At least 35 separate gel cultures live in lanes between a well block and a glass window. This sheet forms those lanes. Datum: plate centre, seat under the block at z = 0; millimetres.

- Block: black polystyrene, 24 × 16 wells at pitch 4.5, openings 3.2 square, walls 1.3. Seal round each well. Sockets 1.3 across, 1.5 deep, at (−27, −18) and (27, 22.5).
- Window: 0.15 glass below, on a 0.02 adhesive film; its underside no lower than z −1.35.
- Room: 119 × 77, with both −x corners cut by 3.
- Per culture: a gel lane between two liquid lanes, touching them without a membrane for 2 or more, lit through a well. Each lane end opens into its own well. Gel: 2.5 µL at most.
- Rocking by ±7° gives at least 8 Pa along a lane.
- 4 to 40 °C.
- Yearly need: 20,000.

Lane ends 9 mm apart give 9 × sin 7° = 1.1 mm of head, 10.8 Pa. Each culture therefore takes 3 × 3 wells, and 40 fit, with the tissue under the middle well.

Clear medical polystyrene passes light and the laser that welds it to the black block. The sheet is injection moulded, with holes, walls and ridges all in one tool half, so they stay in register.

The roof is 0.7 mm thick and the walls 0.2 mm high; the adhesive brings the lanes to 0.22 mm. Two ridges, 0.1 × 0.055 mm, run the chamber's 2.2 mm and pin the gel's surface while leaving an opening to the liquid. They lie 0.145 mm above the wall faces, so a flat adhesive film misses them. The gel lane is 0.35 mm wide and takes about 2 µL with its pools.

Holes under unused wells vent the air gaps around the lanes. Two tapered 1 mm pins, off centre, allow one orientation.

CAD program (build123d, mm):

```python
"""Port sheet, the way up that it is used. Here z = 0 is the wall faces towards the window; the seat under the block is at z = 0.9."""

from build123d import *

DRAFT = 1
PITCH, COLUMNS, ROWS = 4.5, 24, 16
FIELD_L, FIELD_W = COLUMNS * PITCH, ROWS * PITCH
CHIP, CHIPS_X, CHIPS_Y = 3 * PITCH, 8, 5
CHIPS_AT, SPARE_AT = (0, PITCH / 2), (0, (PITCH - FIELD_W) / 2)
GEL_LANE, SIDE_LANE, CHAMBER_L = 0.35, 0.3, 2.2
LANE_H = 0.22  # height of the lanes
RIDGE_W, RIDGE_H = 0.1, 0.055  # pinning ridges, on the roof opposite the wettable glass
CHAMBER_W = GEL_LANE + 2 * (RIDGE_W + SIDE_LANE)
FEED_W, FEED_L, FEED_ANGLE = 0.4, 5.4, 49
PORT_D, VENT_D, POOL_D, NECK_R = 1.8, 1.6, 2, 1  # each lane flares into a round pool under its port
LANE_WALL, GRID_WALL = 0.4, 0.6
GRID_L, GRID_W = FIELD_L + GRID_WALL, FIELD_W + GRID_WALL
CELL, SPARE_W = CHIP - GRID_WALL, PITCH - GRID_WALL
PAD_L, PAD_OUT, PAD_X, PAD_Y = 4, 0.4, 48, 30  # pads on the grid's outer wall, two at each corner
PANE_L, PANE_W = 111, 75
PORT_SHEET_T = 0.7
EDGE_WALL = 0.4  # carries the window's edge and corners, and shuts the gap behind them
BOND_T = 0.02  # adhesive between the walls and the window, counted in the lanes' height
RELIEF_H = LANE_H - BOND_T
SHEET_H = RELIEF_H + PORT_SHEET_T
PIN_D = 1
PIN_H = 1.2
PIN_TAPER = 8
PINS_AT = [(side * 2 * CHIP, CHIPS_AT[1] + side * 1.5 * CHIP) for side in (-1, 1)]  # off centre, so it fits one way only


def both_sides(xs, y):
    return [(sx * x, sy * y) for x in xs for sx in (-1, 1) for sy in (-1, 1)]


def downward(z):
    return Plane(origin=(0, 0, z), x_dir=(1, 0, 0), z_dir=(0, 0, -1))


def chip_places():
    return [Pos(CHIPS_AT) * place for place in GridLocations(CHIP, CHIP, CHIPS_X, CHIPS_Y)]


def spare_places():
    return [Pos(SPARE_AT) * place for place in GridLocations(CHIP, 0, CHIPS_X, 1)]


def lanes(wall=0):
    """One chip's chamber, gel lane, four slanted feeds and six pools, with a wall round them if given."""
    with BuildSketch() as plan:
        with Locations(Pos(CHAMBER_L / 2, GEL_LANE / 2 + RIDGE_W) * Rot(Z=FEED_ANGLE) * Pos(0, FEED_W / 2)):
            Rectangle(FEED_L, FEED_W + 2 * wall, align=(Align.MIN, Align.CENTER))
        mirror(about=Plane.XZ)
        mirror(about=Plane.YZ)
        Rectangle(CHAMBER_L, CHAMBER_W + 2 * wall)
        Rectangle(2 * PITCH, GEL_LANE + 2 * wall)
        with GridLocations(2 * PITCH, PITCH, 2, 3):
            Circle(POOL_D / 2 + wall)
        necks = [corner for corner in plan.vertices() if PITCH / 2 < abs(corner.X) < PITCH]
        fillet(necks, NECK_R - wall)
    return plan.sketch


def lane_wall():
    with BuildSketch() as wall:
        add(lanes(LANE_WALL))
        add(lanes(), mode=Mode.SUBTRACT)
    return wall.sketch


def margin():
    """The air gap between the grid's outer wall, with its pads, and the edge wall."""
    with BuildSketch() as gap:
        Rectangle(PANE_L - 2 * EDGE_WALL, PANE_W - 2 * EDGE_WALL)
        Rectangle(GRID_L, GRID_W, mode=Mode.SUBTRACT)
        with Locations(both_sides([PAD_X], GRID_W / 2)):
            Rectangle(PAD_L, 2 * PAD_OUT, mode=Mode.SUBTRACT)
        with Locations(both_sides([GRID_L / 2], PAD_Y)):
            Rectangle(2 * PAD_OUT, PAD_L, mode=Mode.SUBTRACT)
    return gap.sketch


def chip_hollow():
    """One chip's lanes between their ridges, its six ports, and the air gap round its wall with two vents."""
    with BuildPart() as hollow:
        with BuildSketch():
            Rectangle(CELL, CELL)
            add(lane_wall(), mode=Mode.SUBTRACT)
        extrude(amount=RELIEF_H)  # so low a relief needs no draft, and upright flanks pin the gel
        with BuildSketch(downward(RELIEF_H)):
            with GridLocations(0, GEL_LANE + RIDGE_W, 1, 2):
                Rectangle(CHAMBER_L, RIDGE_W)
        extrude(amount=RIDGE_H, mode=Mode.SUBTRACT)
        with BuildSketch(Plane.XY.offset(RELIEF_H)):
            with GridLocations(2 * PITCH, PITCH, 2, 3):
                Circle(PORT_D / 2)
            with GridLocations(0, 2 * PITCH, 1, 2):
                Circle(VENT_D / 2)
        extrude(amount=PORT_SHEET_T)
    return hollow.part


def spare_hollow():
    """The air gap under three wells of the spare row, and their holes."""
    with BuildPart() as hollow:
        with BuildSketch():
            Rectangle(CELL, SPARE_W)
        extrude(amount=RELIEF_H)
        with BuildSketch(Plane.XY.offset(RELIEF_H)):
            with GridLocations(2 * PITCH, 0, 2, 1):
                Circle(PORT_D / 2)
            Circle(VENT_D / 2)
        extrude(amount=PORT_SHEET_T)
    return hollow.part


def port_sheet_hollow():
    """All lanes, air gaps and holes: one half of the mould forms them, in register."""
    chip, spare = chip_hollow(), spare_hollow()
    return Part([extrude(margin(), amount=RELIEF_H),
                 *(place * chip for place in chip_places()), *(place * spare for place in spare_places())])


hollow = port_sheet_hollow()
with BuildPart() as sheet:
    with BuildSketch():
        Rectangle(PANE_L, PANE_W)
    extrude(amount=SHEET_H, taper=DRAFT)
    with BuildSketch(Plane.XY.offset(SHEET_H)):
        with Locations(PINS_AT):
            Circle(PIN_D / 2)
    extrude(amount=PIN_H, taper=PIN_TAPER)
    add(hollow, mode=Mode.SUBTRACT)

result = sheet.part
```
